- Middle shell of a servo: motor and angle sensor below, gears above. Datum: output axis (y = 0) and the servo's underside.
- Seams at heights 3 (outline 40.2 x 20.2 mm) and 23.5 (39.8 x 19.8); ends near y = 10 and -30.
- y = 0: bearing 6 x 10 x 3, underside at 25.3, 122 N sideways. Sensor below: pilot 4 mm, peg 1.2 mm at y = 4.3, screws at x = ±6.7 through ears whose upper face is at 18.45.
- y = -11: gear-pin socket, 4 mm across, flange on 23.5.
- y = -20: motor 17 mm across, face at 21.6 with a 5 mm pilot and a peg hole at y = -25.5, screws at x = ±5.5; its 3.84 mm pinion ends at 25.1. Above it a second socket, flange on 28.45, 20 N.
- A 15.4 mm wheel about y = -11, heights 23.75 to 24.75, meshes with that pinion and enters from the side.
- A cup of 7.5 mm bore turns about y = -20, from 25.15 up.
- Screws, 2 mm, at x = ±7.8, y = 7.8 and -27.8.
- Lead: neck 5.4 x 3.4 mm at the lower seam, y = 10.
- Circuit board: 16.8 mm wide, lies on the bottom cover, upper face at 4.4; this shell keeps it from rising.
- Lid: opening 17.3 mm across, stepped out to 18.8 mm over its lowest 0.45 mm for an O-ring, which this shell must back from inside.
- 30,000 a year.

One piece holds the foot of every axis, so that at this end the gear centres depend on one mould. I mould it in PA6-GF30, with walls of about 1.37 mm, a 1.4 mm deck and 0.55 degrees of draft.

The bearing sits on a hollow post, 5.96 mm across so that its ring slides on. A post of 5.992 mm would leave 0.008 mm of play at most, while a moulded post of this size varies by about 0.02 mm either way and swells a little with moisture, so some rings would have to be forced on through their balls. I hold the 5.96 mm within 0.02 mm either way, measured as the post is when the ring goes on. With a bore up to 0.008 mm under size, that leaves 0.012 to 0.06 mm of play. The ring can then sit 0.03 mm off centre, which takes at most 0.02 mm of the 0.06 mm of backlash in the output gear's mesh. Where it meets the deck its bore is 4.02 mm, and 122 N acting 3.3 mm higher gives at most 25 MPa, reckoned for a post of 5.94 mm and with no help counted from collar and ribs. Three ribs tie the post to the rim.

The second socket needs a support directly above the motor pinion. A tower does this, 7 mm across at its foot and tapering by 3 degrees a side, which leaves 0.34 mm to the cup at its mouth. A window up to height 25.7 lets the wheel through to the pinion.

The rim round the deck locates the lid. Beside the wheel it drops to a 0.8 mm sill. The wheel's top passes at 25.45 when it is lifted over the sill, still under the window's edge.

CAD program (build123d, mm):

```python
"""Middle case."""

import math
from build123d import *

CASE_L = 40
CASE_W = 20
CORNER_R = 1.5
END_Y = 10
MID_Y, NOSE_Y = END_Y - CASE_L / 2, END_Y - CASE_L
LOWER_SEAM, UPPER_SEAM, SEAM_EDGE = 3, 23.5, 0.1
WAIST_Z = (LOWER_SEAM + UPPER_SEAM) / 2  # the case has its size here, and its draft runs both ways
DRAFT = 0.55
LEAD_IN = 0.3
SCREW_X, SCREW_Y = 7.8, 17.8  # from the middle of the case
SCREW_D = 2
SCREW_HOLE = 2.15
PILOT_D = 1.6
BUSH_BOSS_D = 6.4
RIB_T = 1
LIP_H = 0.6
SPIGOT = 8.6
BAY_ROUND = 7.3
DECK, DECK_T, MIDDLE_BAY, DECK_HAUNCH = UPPER_SEAM, 1.4, 8.55, 0.8
CEILING_Z = DECK - DECK_T
TOWER_D, TOWER_DRAFT, CHAMBER_D, CHAMBER_TOP, WINDOW_SETBACK = 7, 3, 4.4, 25.7, 0.9
POST_BORE, COLLAR_D, COLLAR_Y = 3.3, 6.8, -2.4  # the collar under the lower bearing ends short of the first wheel
RIM_H, RIM_GAP, SILL_H = 1.4, 16.4, 0.8  # the rim that locates the lid, and the sill over which the first wheel goes in
MOTOR_BAR_W, LEDGE_X, LEDGE_Y, LEDGE_T = 4.4, 7.4, (-13, 3), 1.2
POT_BOSS_D, POT_PILOT_DEPTH = 4, 4.5
BACKLASH = 0.01
THIN_BACKLASH = 0.05
WHEEL_1 = (0.3, 50, -0.4, THIN_BACKLASH)
PINION_2, WHEEL_3 = (0.4, 10, 0.4, BACKLASH), (0.4, 35, -0.4, THIN_BACKLASH)
PINION_3, OUTPUT_WHEEL = (0.5, 12, 0.3, THIN_BACKLASH), (0.5, 32, -0.3, BACKLASH)
CENTRE_Y = -PINION_3[0] * (PINION_3[1] + OUTPUT_WHEEL[1]) / 2
FAR_Y = CENTRE_Y - PINION_2[0] * (PINION_2[1] + WHEEL_3[1]) / 2
FACE_1 = 1
FACE_2 = 1.3
OUTPUT_FACE = 4
CUP_FLOOR = 2.2
BUSH_PRESS = 0.03
END_PLAY, FLOAT, GEAR_GAP, EDGE = 0.05, 0.15, 0.4, 0.1  # FLOAT takes up the tolerance of moulded heights
RING_PLAY = 0.04  # the moulded post varies by 0.02 either way
PILOT_PLAY = 0.02
BUSH_D = 4
BUSH_LEAD = 0.15
BUSH_FLANGE_T = 0.25
GEAR_1_Z = DECK + BUSH_FLANGE_T
WHEEL_2_Z = GEAR_1_Z + FACE_1 + GEAR_GAP
PINION_3_Z = WHEEL_2_Z + FACE_2 + GEAR_GAP
OUTPUT_Z = PINION_3_Z + END_PLAY
OUTPUT_TOP = OUTPUT_Z + OUTPUT_FACE
PINION_2_Z = OUTPUT_TOP - CUP_FLOOR
TOWER_TOP = PINION_2_Z - BUSH_FLANGE_T
BEARING = (6, 10, 3)
LOWER_BEARING_Z = 25.3
JOURNAL_D = BEARING[0] - RING_PLAY  # of the post: the bearing's inner ring slides on, so that no fitting force crosses the balls
POST_TOP = LOWER_BEARING_Z + BEARING[2] - END_PLAY
MOTOR_Z = 21.6
MOTOR_PILOT_D, MOTOR_PILOT_H, MOTOR_PCD = 5, 0.8, 11
MOTOR_SCREW_HEAD = 3
MOTOR_SCREW_HOLE = 1.8
PEG_D, PEG_H = 1.2, 0.8  # motor and potentiometer each go in one way only
POT_H = 4.5
POT_WALL = 1
POT_PILOT_D, POT_PILOT_H, POT_PEG_Y = 4, 3, 4.3
POT_SCREW_X = 6.7
POT_Z = CEILING_Z - FLOAT
POT_EAR_Z = POT_Z - POT_H + POT_WALL  # the face of the ears that lies on the two bosses
BOARD_T = 0.8
BOARD_TOP = LOWER_SEAM + LIP_H + BOARD_T
LEAD_Z = 4.7
RELIEF_R = 1.3
RELIEF_NECK = (5.4, 3.4)
UP = (Align.CENTER, Align.CENTER, Align.MIN)
DOWN = (Align.CENTER, Align.CENTER, Align.MAX)
FLIP = (0, 180, 0)
SCREWS = [(sx * SCREW_X, MID_Y + sy * SCREW_Y) for sy in (1, -1) for sx in (1, -1)]
MOTOR_SCREWS = [(side * MOTOR_PCD / 2, FAR_Y) for side in (1, -1)]
POT_SCREWS = [(side * POT_SCREW_X, 0) for side in (1, -1)]
MOTOR_PEG = (0, FAR_Y - MOTOR_PCD / 2)
SOCKETS = [(0, CENTRE_Y, DECK), (0, FAR_Y, TOWER_TOP)]


def lean(height, angle=DRAFT):
    """What a drafted wall gives away over a height."""
    return height * math.tan(math.radians(angle))


def slab(z, width, ends, radius):
    """A rounded rectangle on the centre line, between two values of y."""
    with BuildSketch(Plane.XY.offset(z)) as plan:
        with Locations((0, sum(ends) / 2)):
            RectangleRounded(width, ends[1] - ends[0], radius)
    return plan.sketch


def case_outline(z, inset):
    return slab(z, CASE_W - 2 * inset, (NOSE_Y + inset, END_Y - inset), CORNER_R - inset)


def bay(z, half):
    """The sealed room in plan: half an octagon round the output and half round the motor, inside the case screws."""
    with BuildSketch(Plane.XY.offset(z)) as plan:
        with Locations((0, FAR_Y / 2)):
            Rectangle(2 * half, 2 * half - FAR_Y)
        chamfer(plan.vertices(), half * (2 - math.sqrt(2)))
        fillet(plan.vertices(), half - BAY_ROUND)
    return plan.sketch


def tip_diameter(gear):
    module, teeth, shift, _ = gear
    return module * (teeth + 2 + 2 * shift)


def section(points):
    """Half the section of a round piece, as (diameter, z)."""
    with BuildSketch(Plane.XZ) as half:
        with BuildLine():
            Polyline(*((d / 2, z) for d, z in points), close=True)
        make_face()
    return half.sketch


def seat(diameter, depth, lead_in=LEAD_IN):
    """The room of a blind seat that opens upward at z = 0, with its lead-in."""
    with BuildPart() as room:
        revolve(section([(0, 0), (diameter + lead_in, 0), (diameter, -lead_in), (diameter, -depth), (0, -depth)]), Axis.Z)
    return room.part


def pinion_chamber():
    """The room for the motor's pinion inside the tower, open toward the first wheel."""
    with BuildPart() as room:
        with BuildSketch(Plane.XY.offset(MOTOR_Z)):
            with Locations((0, FAR_Y)):
                RegularPolygon(TOWER_D / 2 + EDGE, 8, major_radius=False, rotation=22.5)
                with Locations((0, WINDOW_SETBACK)):
                    Rectangle(CASE_W, TOWER_D, align=(Align.CENTER, Align.MAX), mode=Mode.SUBTRACT)
                Circle(CHAMBER_D / 2)
        extrude(amount=CHAMBER_TOP - MOTOR_Z, taper=DRAFT)
    return room.part


def motor_room():
    """The hollow of the middle case, less motor seat, potentiometer bosses and board ledges."""
    with BuildPart() as room:
        extrude(bay(CEILING_Z, MIDDLE_BAY), LOWER_SEAM - CEILING_Z, taper=-DRAFT)
        fillet(room.edges().group_by(Axis.Z)[-1], DECK_HAUNCH)
        with BuildSketch(Plane.XY.offset(CEILING_Z)):
            with Locations((0, FAR_Y)):
                Rectangle(CASE_W, MOTOR_BAR_W)
                Rectangle(2 * PEG_D, CASE_W)
                Circle(TOWER_D / 2 + RIB_T)
            with Locations((0, CENTRE_Y)):
                Circle(BUSH_BOSS_D / 2)
        extrude(amount=MOTOR_Z - CEILING_Z, mode=Mode.SUBTRACT)
        with Locations((*MOTOR_PEG, MOTOR_Z)):
            Cone((PEG_D - LEAD_IN) / 2, PEG_D / 2, PEG_H, align=DOWN, mode=Mode.SUBTRACT)
        with BuildSketch(Plane.XY.offset(CEILING_Z)):
            with Locations(*((side * (LEDGE_X + CASE_W / 4), y) for side in (1, -1) for y in LEDGE_Y)):
                Rectangle(CASE_W / 2, LEDGE_T)
        extrude(amount=BOARD_TOP + FLOAT - CEILING_Z, taper=DRAFT, mode=Mode.SUBTRACT)
        with BuildSketch(Plane.XY.offset(POT_EAR_Z)):
            with Locations(*((side * (POT_SCREW_X + POT_BOSS_D / 2), 0) for side in (1, -1))):
                SlotCenterToCenter(POT_BOSS_D, POT_BOSS_D)
        extrude(amount=CEILING_Z - POT_EAR_Z, taper=-DRAFT, mode=Mode.SUBTRACT)
    return room.part


def post_bore():
    """The seat of the potentiometer's pilot, and above it the way for its shaft."""
    pilot, step = POT_PILOT_D + PILOT_PLAY, CEILING_Z + POT_PILOT_H
    with BuildPart() as room:
        revolve(section([
            (0, CEILING_Z), (pilot + LEAD_IN, CEILING_Z), (pilot, CEILING_Z + LEAD_IN), (pilot, step),
            (POST_BORE + 2 * lean(POST_TOP - step), step + LEAD_IN), (POST_BORE, POST_TOP), (0, POST_TOP)]), Axis.Z)
    return room.part


def relief_notch():
    """The notch in the end wall that takes the cable relief's neck."""
    with BuildPart() as room:
        with BuildSketch(Plane.XZ.offset(-LEDGE_X)):
            with Locations((0, LEAD_Z + RELIEF_NECK[1] / 2)):
                RectangleRounded(RELIEF_NECK[0], 2 * RELIEF_NECK[1], RELIEF_R, align=(Align.CENTER, Align.MAX))
        extrude(amount=LEDGE_X - END_Y - LEAD_IN)
    return room.part


def deck_rim():
    """The rim that locates the lid and backs its seal; beside the first wheel it is a lower, thinner sill."""
    with BuildPart() as part:
        extrude(bay(DECK, SPIGOT), RIM_H)
        chamfer(part.edges().group_by(Axis.Z)[-1], LEAD_IN)
        extrude(bay(DECK, SPIGOT - RIB_T), RIM_H, mode=Mode.SUBTRACT)
        with Locations((0, CENTRE_Y, DECK + SILL_H)):
            Box(CASE_W, RIM_GAP, RIM_H, align=UP, mode=Mode.SUBTRACT)
        with Locations((0, CENTRE_Y, DECK)):
            Cylinder(tip_diameter(WHEEL_1) / 2 + LEAD_IN, RIM_H, align=UP, mode=Mode.SUBTRACT)
    return part.part


def bearing_post():
    """The lower bearing's post, with a collar under its inner ring and three ribs to the rim."""
    reach = SPIGOT - RIB_T + EDGE
    with BuildPart() as part:
        with BuildSketch(Plane.XY.offset(DECK)):
            Circle(COLLAR_D / 2)
            with Locations((0, COLLAR_Y)):
                Rectangle(COLLAR_D, COLLAR_D, align=(Align.CENTER, Align.MAX), mode=Mode.SUBTRACT)
        extrude(amount=LOWER_BEARING_Z - DECK)
        with BuildSketch(Plane.XY.offset(DECK)):
            Rectangle(2 * reach, RIB_T)
            Rectangle(RIB_T, reach, align=(Align.CENTER, Align.MIN))
        extrude(amount=RIM_H)
        revolve(section([(0, DECK), (JOURNAL_D, DECK), (JOURNAL_D, POST_TOP - LEAD_IN), (JOURNAL_D - LEAD_IN, POST_TOP), (0, POST_TOP)]), Axis.Z)
    return part.part


with BuildPart() as part:
    extrude(case_outline(LOWER_SEAM, lean(LOWER_SEAM - WAIST_Z)), UPPER_SEAM - LOWER_SEAM, taper=DRAFT)
    chamfer(part.edges().group_by(Axis.Z)[-1], SEAM_EDGE)
    add([deck_rim(), bearing_post()])
    add(motor_room(), mode=Mode.SUBTRACT)
    # Seats for the potentiometer's pilot, peg and two screws
    add(post_bore(), mode=Mode.SUBTRACT)
    with Locations(Location((0, POT_PEG_Y, CEILING_Z), FLIP)):
        add(seat(PEG_D + PILOT_PLAY, PEG_H), mode=Mode.SUBTRACT)
    with Locations(*(Location((x, y, POT_EAR_Z), FLIP) for x, y in POT_SCREWS)):
        add(seat(PILOT_D, POT_PILOT_DEPTH, SCREW_D - PILOT_D), mode=Mode.SUBTRACT)
    # Tower over the motor's pinion, which carries the far pin, and the motor's pilot seat
    with Locations((0, FAR_Y, DECK)):
        Cone(TOWER_D / 2, TOWER_D / 2 - lean(TOWER_TOP - DECK, TOWER_DRAFT), TOWER_TOP - DECK, align=UP)
    add(pinion_chamber(), mode=Mode.SUBTRACT)
    with Locations(Location((0, FAR_Y, MOTOR_Z), FLIP)):
        add(seat(MOTOR_PILOT_D + PILOT_PLAY, MOTOR_PILOT_H + EDGE), mode=Mode.SUBTRACT)
    with Locations(*SOCKETS):
        add(seat(BUSH_D - BUSH_PRESS, DECK - MOTOR_Z, BUSH_LEAD), mode=Mode.SUBTRACT)
    with Locations(*((x, y, DECK) for x, y in MOTOR_SCREWS)):
        CounterSinkHole(MOTOR_SCREW_HOLE / 2, MOTOR_SCREW_HEAD / 2 + EDGE, DECK - MOTOR_Z + EDGE, 90)
    # Screw holes, narrowest half way down
    half = WAIST_Z - LOWER_SEAM
    with Locations(*(Location((x, y, WAIST_Z), turn) for x, y in SCREWS for turn in ((0, 0, 0), FLIP))):
        Cone(SCREW_HOLE / 2, SCREW_HOLE / 2 + lean(half), half, align=UP, mode=Mode.SUBTRACT)
    add(relief_notch(), mode=Mode.SUBTRACT)

result = part.part
```
